A 35 cm toy robot rolls on two driven wheels in each foot, 400,000 wheels a year. Measured from the foot's middle plane, the steel axle is 2 mm thick with a knurl rolled to 2.08 mm and ends at 17 mm; the gear case's face is at 11.95 mm, and the foot's shell leaves room out to 18.6 mm. A rubber tyre, 4.8 mm wide and 2.3 mm thick, with a 19.4 mm bore and a groove 1.6 mm wide and 0.6 mm deep round its middle, goes on the wheel and should bring it to about 24 mm on the floor, and if only one wheel grips it has to pass 0.08 N m on hard floors.

Acetal suits a press fit on a knurl: it is tough enough to stretch without cracking. The bore is 1.94 mm, so the knurl bites 0.14 mm. At 0.08 N m the bore's wall sees about 80 N over some 27 mm², or 3 MPa.

The bore is blind. The wheel is pressed on until the axle's end meets its floor, which sets the wheel's place without a gauge: from 12.4 to 18 mm, with the 5 mm hub ending 0.15 mm short of the case. One millimetre of plastic closes the outside.

The rim is 20 mm across, so the tyre sits stretched by 0.6 mm, and a bead of 1.6 × 0.6 mm in its groove keeps it from walking off. Between hub and rim the wheel is cored from the case's side to a web of 1.6 mm. That keeps the walls alike for moulding and the outer face flat.

CAD program (OpenSCAD, mm):

```openscad
// Wheel. It is pressed on until the axle meets the floor of its bore.
//
// Z runs outward from the rim's inner face, which lies 12.4 mm from the foot's middle plane.

$fn = 96;

LEAD_IN = 0.3;
WHEEL_D = 24;
TYRE_T = 2;
WHEEL_IN = 12.4;
WHEEL_OUT = 18;
WHEEL_HUB = 0.3;
RIM_BEAD_W = 1.6;
RIM_BEAD_H = 0.6;
PIN_D = 2;
KNURL_GRIP = 0.06;
AXLE_L = 34;

// The corners of the rim's bead, from the wheel's inner face outward.
function rim_bead(radius) =
    let (mid = (WHEEL_OUT - WHEEL_IN) / 2, half = RIM_BEAD_W / 2)
    [
        [radius, mid - half - 0.2],
        [radius + RIM_BEAD_H, mid - half + 0.2],
        [radius + RIM_BEAD_H - 0.02, mid + half - 0.2],
        [radius, mid + half + 0.2]
    ];

wide = WHEEL_OUT - WHEEL_IN;
rim = WHEEL_D / 2 - TYRE_T;
hole = (PIN_D - KNURL_GRIP) / 2;
floor = AXLE_L / 2 - WHEEL_IN;

module wheel() {
    rotate_extrude()
        polygon([
            [hole + LEAD_IN, -WHEEL_HUB],
            [2.5, -WHEEL_HUB],
            [2.6, wide - 1.6],
            [rim - 1.6, wide - 1.6],
            [rim - 1.5, 0],
            [rim - 0.03, 0],
            each rim_bead(rim),
            [rim - 0.03, wide],
            [0, wide],
            [0, floor],
            [hole, floor],
            [hole, LEAD_IN - WHEEL_HUB]
        ]);
}

wheel();
```
